- One of four rotors that lift a 28 g quadcopter; this one turns anticlockwise seen from above.
- Lift: 7 g in hover at about 25,000 rpm. Top speed 34,000 rpm at 0.55 mN·m.
- Datum: a plane 0.3 mm above the motor's nose, on the shaft axis.
- Shaft: plain steel, 0.8 mm across, ending 3.7 mm above the datum. It alone holds and drives the rotor, which users must be able to replace.
- The motor's housing surrounds the axis: a hole 4.2 mm across, with its rim 0.5 mm above the datum and 7.4 mm across.
- Neighbouring rotors fold beside it in the same plane, so the disc may be 43 mm at most, with two blades in line.
- Our moulds do not reliably fill broad walls under 0.6 mm.
- 400,000 a year.

I take a 40 mm disc, inside the 43 mm allowed. A pitch of 24 mm gives 0.024 × 417 = 10 m/s at hover speed, about twice the 4.8 m/s at which the disc draws air down.

The blade is widest, 5.3 mm, at 12 mm radius. Along its middle it is 0.6 mm thick from 6 to 15 mm radius and thins to 0.4 mm at the tip; toward both edges it thins to 0.25 mm. So from 6 mm radius out nearly all of the blade is below our safe limit, and its filling must be proved in the first mould. If blades come out short, the cavity must be cut deeper until they fill. Camber is 5 % of the width and the trailing edge 0.25 mm. Nylon is the choice because it fills thin sections.

The grip on a plain shaft decides the hub. The bore is 0.77 mm, held between 0.72 and 0.78, so it is always under the 0.8 mm shaft. A small cone at its mouth guides the shaft in. The hub is 3.1 mm across and clears the housing's hole by about 0.6 mm all round. The blades sit 2.8 mm up, above the housing's rim.

The model, in FreeCAD:

```python
"""Propeller CCW."""

import math
import FreeCAD as App
import Part
from FreeCAD import Vector

MOTOR_Z = 23.3
SHAFT_L = 4.5
HUB_BORE = 0.77
HUB_D, HUB_Z, HUB_H, BLADE_Z = 3.1, 24.1, 5, 2.8  # the blades' height is from the hub's lower face
PROP_D, PROP_PITCH, ROOT_SLOPE = 40, 24, 0.55
BLADE = ((1, 1.8, 0.9), (3.5, 3, 0.7), (6, 4.3, 0.6), (9, 5.2, 0.6), (12, 5.3, 0.6), (15, 4.8, 0.6), (17.5, 3.8, 0.55), (19.1, 2.6, 0.5),
         (PROP_D / 2, 1.2, 0.4))  # radius, width, thickness
BLADE_EDGE, BLADE_CAMBER = 0.25, 0.05  # thickness of the round nose and of the trailing edge, and camber as a share of the width; the section is thinner than the moulds reliably fill, and must be proved


def blade_slope(r):
    return min(PROP_PITCH / (2 * math.pi * r), ROOT_SLOPE)


def make_propeller_ccw():
    """Turns anticlockwise, seen from above; its hub stands on z = 0."""
    sections = []
    for r, width, thick in BLADE:
        rise, steep = blade_slope(r) * width / 2, math.hypot(1, blade_slope(r))
        edge, middle, bow = max(BLADE_EDGE, thick - width / 7) * steep / 2, thick * steep / 2, BLADE_CAMBER * width
        front_top = Vector(r, width / 2, BLADE_Z + rise + edge)
        front_low = Vector(r, width / 2, BLADE_Z + rise - edge)
        rear_top = Vector(r, -width / 2, BLADE_Z + edge - rise)
        rear_low = Vector(r, -width / 2, BLADE_Z - edge - rise)
        back = Part.Arc(front_top, Vector(r, 0, BLADE_Z + bow + middle), rear_top)
        trailing = Part.LineSegment(rear_top, rear_low)
        face = Part.Arc(rear_low, Vector(r, 0, BLADE_Z + bow - middle), front_low)
        nose = Part.Arc(front_low, Vector(r, width / 2 + 0.6 * edge, BLADE_Z + rise), front_top)  # the round nose
        sections.append(Part.Wire([c.toShape() for c in (back, trailing, face, nose)]))
    blade = Part.makeLoft(sections, True, False, False, 8)  # solid, smooth, open, degree up to 8

    points = ((0, 0), (HUB_D / 2 - 0.05, 0), (HUB_D / 2, BLADE_Z - 1), (HUB_D / 2, BLADE_Z + 1), (HUB_D / 2 - 0.03, HUB_H), (0, HUB_H), (0, 0))
    profile = Part.Face(Part.makePolygon([Vector(x, 0, z) for x, z in points]))
    hub = profile.revolve(Vector(0, 0, 0), Vector(0, 0, 1), 360)
    rim = [e for e in hub.Edges if e.BoundBox.ZMin > HUB_H - 0.01 and isinstance(e.Curve, Part.Circle)]
    hub = hub.makeFillet(0.5, rim)

    propeller = hub.fuse([blade, blade.rotated(Vector(0, 0, 0), Vector(0, 0, 1), 180)]).removeSplitter()
    propeller = propeller.cut(Part.makeCylinder(HUB_BORE / 2, MOTOR_Z + SHAFT_L - HUB_Z))
    propeller = propeller.cut(Part.makeCone(HUB_BORE / 2 + 0.2, HUB_BORE / 2, 0.3))
    return propeller.removeSplitter()


result = make_propeller_ccw()
Part.show(result)
```
